- Fastens the smallest sprockets of a bicycle cassette to each other, where side pushes on the teeth pry hardest at the joint. The joint must not open even if friction is lost.
- Two hardened sheets, each 1.7 mm thick and 2.2 mm apart; it keeps that gap.
- Holes 2.476 mm after plating. On each outer face a 90° countersink widens the hole by 0.2 mm all round; on each inner face a lead-in widens it by 0.1 mm.
- Ends may not stand above the outer faces.
- Both ends can be reached straight along the axis. At the tightest place a tool has 1.1 mm of free radius.
- Chain plates pass 1.64 mm from the axis, in the gap.
- Side load up to an estimated 705 N; rain, mud and road salt.
- 6.4 million needed yearly.

Friction may not be relied on, so both ends are locked by shape. The rivet is headed from half-hard 304 stainless at 2.46 mm and slips into both holes. Two punches then swell it to fill them and flare each end to 2.9 mm in its countersink, flush with the face.

Each punch leaves a dimple 1.5 mm wide at the mouth and 0.4 mm deep, small enough for a tool that has 1.1 mm of free radius.

The collar, 2.2 mm long, keeps the gap while the ends are set. The chain plates limit it to 3.2 mm across, with 0.04 mm left, so the position of the holes matters.

With a lever from mid-gap to 0.2 mm inside the sheet, bending is 705 N × 1.3 mm / 1.49 mm³, about 615 MPa, against a yield of about 760. A hardened wire would be stronger but could not be flared.

The part in FreeCAD (millimetres):

```python
"""Rivet. A soft pin, as set: a punch has dimpled each end, swelled it to fill its hole and flared it into the countersink."""

import FreeCAD as App
import Part
from FreeCAD import Vector

SHEET = 1.7
SPACING = 3.9  # 11-speed standard
GAP = SPACING - SHEET
HOLE_D = 2.5
ROOT_R = 0.1  # under a collar
PIN_LENGTH = SPACING + SHEET
RIVET_COLLAR_D = 3.2  # it sets the gap, and stays under the 5.6 mm waist of the chain's plates
FLARE_WIDTH = 0.2  # of a 90 degree cone, so wide all round
DIMPLE_D, DIMPLE_FLOOR_D, DIMPLE_DEPTH = 1.5, 1, 0.4

end = PIN_LENGTH / 2

# radius and height, from the dimple's floor to the collar
upper = [
    (0, end - DIMPLE_DEPTH),
    (DIMPLE_FLOOR_D / 2, end - DIMPLE_DEPTH),
    (DIMPLE_D / 2, end),
    (HOLE_D / 2 + FLARE_WIDTH, end),
    (HOLE_D / 2, end - FLARE_WIDTH),
    (HOLE_D / 2, GAP / 2),
    (RIVET_COLLAR_D / 2, GAP / 2),
]
lower = [(r, -z) for r, z in reversed(upper)]

points = [Vector(r, 0, z) for r, z in upper + lower]
profile = Part.Face(Part.makePolygon(points + points[:1]))
rivet = profile.revolve(Vector(0, 0, 0), Vector(0, 0, 1), 360)

# the roots of the collar
roots = [
    e
    for e in rivet.Edges
    if isinstance(e.Curve, Part.Circle)
    and abs(e.Curve.Radius - HOLE_D / 2) < 0.01
    and abs(e.Curve.Center.z) < GAP
]
result = rivet.makeFillet(ROOT_R, roots)
Part.show(result)
```
